Design the post that holds the rear part of a plastic side panel on a sweeping robot. It stands on a steel frame rail 40 wide. The panel's inner face crosses the level of the rail's top 16 outward of the rail's inner edge, and leans inward by 4° as it rises. The panel's lower edge is 2 above the rail's top. Two M6 screws, 60 and 310 above the rail, come through the 4 mm panel square to its face and must hold in the post, which can be reached only from outside. Someone leaning on the panel may put 150 N on the upper screw. The yearly need is 400, for both sides of 200 robots.

A square tube gives the panel a flat seat and has a closed section against twisting. I take 30 x 30 x 3 in S235, 350 long, which leaves about 40 above the upper screw. The foot is sawn at 4°, so the post leans with the panel and its outer face lies flat against the skin. The top is cut square.

Two 9 mm holes in that face take M6 rivet nuts, which are set from outside and give a full thread in the 3 mm wall.

The push makes 150 × 310 = 46 N m at the foot, only 19 MPa in the tube. The weld is the weaker place: the panel fixes the outer face, so the inner 14 of the post overhang the rail. The weld must run along the whole contact that remains. On the outer face it can't be a fillet: one of 3 would reach 1 above the panel's lower edge and hold the panel off its seat. So the foot of the outer wall has a bevel of 3 at 45°, which is filled with weld and dressed flush with the face.

The model, in build123d:

```python
"""Panel post, drawn lying along x with its middle at the origin: the foot is at -x, and the holes are in the -z face.

The places of rail, panel and screws are the robot's: x from its middle, y from its nose backward, z up from the road.
"""

import math
from build123d import *

SIDES = (1, -1)
PX = (1, 0, 0)
PY = (0, 1, 0)
PZ = (0, 0, 1)
DOWN = (Align.CENTER, Align.CENTER, Align.MAX)
CUT = Mode.SUBTRACT
RIVET_NUTS = {4: (6, 8.7, 4.5), 5: (7, 9.8, 5.5), 6: (9, 11.2, 6.5)}  # give sheet and tube a full thread, by size: hole, length as set, thread
NUT_HOLE = {size: hole for size, (hole, _, _) in RIVET_NUTS.items()}


def sin(degrees):
    return math.sin(math.radians(degrees))


def cos(degrees):
    return math.cos(math.radians(degrees))


def tan(degrees):
    return math.tan(math.radians(degrees))


def spot(point, normal=PZ):
    """The place of a screw or a round part: its z points along normal, out of the work."""
    return Plane(point, x_dir=PX if abs(Vector(normal).X) < 1e-6 else Vector(PY).cross(Vector(normal)), z_dir=normal).location


def within(frame, places):
    return [frame.inverse() * place for place in places]


def deeper(places, depth):
    return [place * Pos(0, 0, -depth) for place in places]


def drill(diameter, places, depth, ahead=0):
    with Locations(*deeper(places, -ahead)):
        Cylinder(diameter / 2, depth + ahead, align=DOWN, mode=CUT)


WALL = 4
HEM = 262
HALF = 410
TUMBLE, TAPER, WAIST = 4, 3, 360  # the flanks lean in, and narrow toward the nose ahead of WAIST
NOSE_END = 260


def flank(side, y, z):
    """The place on the flat of a flank."""
    taper = TAPER if y < WAIST else 0
    x = HALF - (z - HEM) * tan(TUMBLE) - (WAIST - y) * tan(taper) / cos(TUMBLE)
    return spot((side * x, y, z), (side * cos(TUMBLE) * cos(taper), -sin(taper), sin(TUMBLE) * cos(taper)))


RAIL_H = 60
RAIL_Z = 230
RAIL_TOP = RAIL_Z + RAIL_H / 2
POST_Y = 1312
POST = 30
POST_L = 350
FOOT_BEVEL = 3  # at 45 degrees, on the outer wall: its weld is dressed flush, so that the panel lies flat
POST_AT = [Location((s * (flank(1, POST_Y, RAIL_TOP).position.X - (WALL + POST / 2) / cos(TUMBLE)), POST_Y, RAIL_TOP), (0, 0, 90 - 90 * s)) * Rot(0, -90 - TUMBLE, 0) * Pos(POST_L / 2, 0, 0) for s in SIDES]
SIDE_SCREWS = [flank(s, y, z) for s in SIDES for y, z in ((NOSE_END + 22, 420), (NOSE_END + 22, 570), (945, 320), (945, 530), (POST_Y, 320), (POST_Y, 570))]


def tube(length, w, h, wall=3, mitres=(0, 0), bevels=(0, 0)):
    """Adds a sawn tube along x; a mitre lengthens its +y side, a bevel its +z side."""
    with BuildSketch(Plane.YZ) as section:
        RectangleRounded(w, h, wall + 1)
        RectangleRounded(w - 2 * wall, h - 2 * wall, 1, mode=CUT)
    extrude(section.sketch, amount=length / 2 + 50, both=True)
    for s, mitre, bevel in zip((-1, 1), mitres, bevels):
        split(bisect_by=Plane((s * length / 2, 0, 0), z_dir=(-s, tan(mitre), tan(bevel))), keep=Keep.TOP)


with BuildPart() as post:
    tube(POST_L, POST, POST, bevels=(-TUMBLE, 0))
    split(bisect_by=Plane((FOOT_BEVEL - POST_L / 2 - POST / 2 * tan(TUMBLE), 0, -POST / 2), z_dir=(1, 0, 1)), keep=Keep.TOP)
    drill(NUT_HOLE[6], within(POST_AT[0], SIDE_SCREWS[4:6]), 10)

result = post.part
```
